Where a leg of a spraying drone meets its skid, a fitting joins two aluminium tubes, both 25 x 1.5 mm, at a right angle. The skid runs through, 25 mm above the ground, and has a 2.3 mm pilot hole in its side, square to both tubes and level with the crossing of their axes; the leg's square-cut end stands 14.5 mm from that crossing. A hard landing presses the leg down with 375 N, the joint must also resist twisting and pulling apart in mud and wash water, and a bent tube has to be replaceable with hand tools; 20,000 fittings are needed a year.

A bent tube must come out again, so the joint is a clamp and not a bond. It is moulded in PA6-GF30, with collars of 31 mm round both tubes, which leaves walls of about 3 mm. The leg's seat is 25.2 mm and its end stands on a shoulder, so a landing loads the moulding in compression: 375 N on about 104 mm² of the tube's end is 3.6 MPa, and the screws see none of it.

A 2 mm slit runs through the leg's seat, and two M3 screws, one on each side 36 mm from the skid's axis, close it. The skid's seat is 25.3 mm and 42 mm long, so the tube slides through two fittings in line. A 2.9 mm tapping screw into the pilot hole keeps it from sliding or turning. Both seats are straight, without draft, and their mouths are flared to start the tubes. The leg's seat grips over its whole length. The slit also parts the top of the skid's collar, but the halves close on the leg first, so the skid keeps some of its 0.3 mm of play and only the tapping screw holds it.

The part in CadQuery (millimetres):

```python
"""Skid tee. The skid runs along x, the leg along z."""

import math
import cadquery as cq

DRAFT = 0.6  # degrees, on the ears, the screw's boss, the slit and the hole below the leg
GEAR_D = 25
LEG_START = 14.5
CLAMP_D = 31
CLAMP_BORE = 25.2
SKID_SEAT = 25.3
SLIT = 2
EAR_AT = 20
EAR_HALF = 5
LEAD_IN = 0.8
TEE_HALF = 21
TEE_HIGH = 42
TEE_EARS = 36


def tan(angle):
    return math.tan(math.radians(angle))


def post(d, high, at):
    """A round boss along y, narrowing by its draft on the way."""
    return cq.Solid.makeCone(d / 2, d / 2 - high * tan(DRAFT), high, cq.Vector(*at), cq.Vector(0, 1, 0))


def turned(profile):
    """A body of revolution from (radius, height) corners."""
    return cq.Workplane("XZ").polyline(profile).close().revolve(360, (0, 0), (0, 1))


def along_x(body):
    return body.rotate((0, 0, 0), (0, 1, 0), -90)


def collar(z0, z1):
    """The outside of a tube clamp, with coned ends."""
    r, lip = CLAMP_D / 2, 0.8
    return turned([(0, z0), (r - 4.5, z0), (r, z0 + lip), (r, z1 - lip), (r - 4.5, z1), (0, z1)])


def ear():
    """The lug for a clamp screw, which crosses the slit along y."""
    return (
        cq.Workplane("ZX", origin=(0, 0, TEE_EARS))
        .polyline([(-6, 13), (6, 13), (4.2, EAR_AT), (-4.2, EAR_AT)])
        .close()
        .extrude(EAR_HALF, taper=DRAFT)
        .union(post(9, EAR_HALF, (EAR_AT, 0, TEE_EARS)))
        .mirror("XZ", union=True)
    )


lug = ear()
tee = (
    along_x(collar(-TEE_HALF, TEE_HALF))
    .union(cq.Workplane("XY").circle((CLAMP_D - 0.6) / 2).extrude(TEE_HIGH - 14))
    .union(collar(TEE_HIGH - 16, TEE_HIGH))
    .union(lug)
    .union(lug.mirror("YZ"))
    .union(post(8, CLAMP_D / 2 + 1 - 12, (0, 12, 0)))
)

# The tubes' seats, straight and without draft, with a lead-in at each open end
lead = LEAD_IN + 0.4
r = SKID_SEAT / 2
skid_seat = along_x(
    turned(
        [
            (0, -TEE_HALF),
            (r + lead, -TEE_HALF),
            (r, -TEE_HALF + lead),
            (r, TEE_HALF - lead),
            (r + lead, TEE_HALF),
            (0, TEE_HALF),
        ]
    )
)
r = CLAMP_BORE / 2
gear_r = (GEAR_D - 5) / 2
leg_seat = turned(
    [
        (0, 0),
        (gear_r - LEG_START * tan(DRAFT), 0),
        (gear_r, LEG_START),
        (r, LEG_START),
        (r, TEE_HIGH - lead),
        (r + lead, TEE_HIGH),
        (0, TEE_HIGH),
    ]
)

# The slit of the tube clamps, which widens by its draft on the way up
foot = SLIT / 2
top = foot + (60 - 5) * tan(DRAFT)
slit = (
    cq.Workplane("YZ")
    .polyline([(-foot, 5), (foot, 5), (top, 60), (-top, 60)])
    .close()
    .extrude(30, both=True)
)

ear_holes = (
    cq.Workplane("ZX")
    .pushPoints([(TEE_EARS, EAR_AT), (TEE_EARS, -EAR_AT)])
    .circle(3.3 / 2)
    .extrude(EAR_HALF + 1, both=True)
)
screw_hole = cq.Workplane("ZX").circle(3.1 / 2).extrude(20)

result = tee.cut(skid_seat).cut(leg_seat).cut(slit).cut(ear_holes).cut(screw_hole)
```
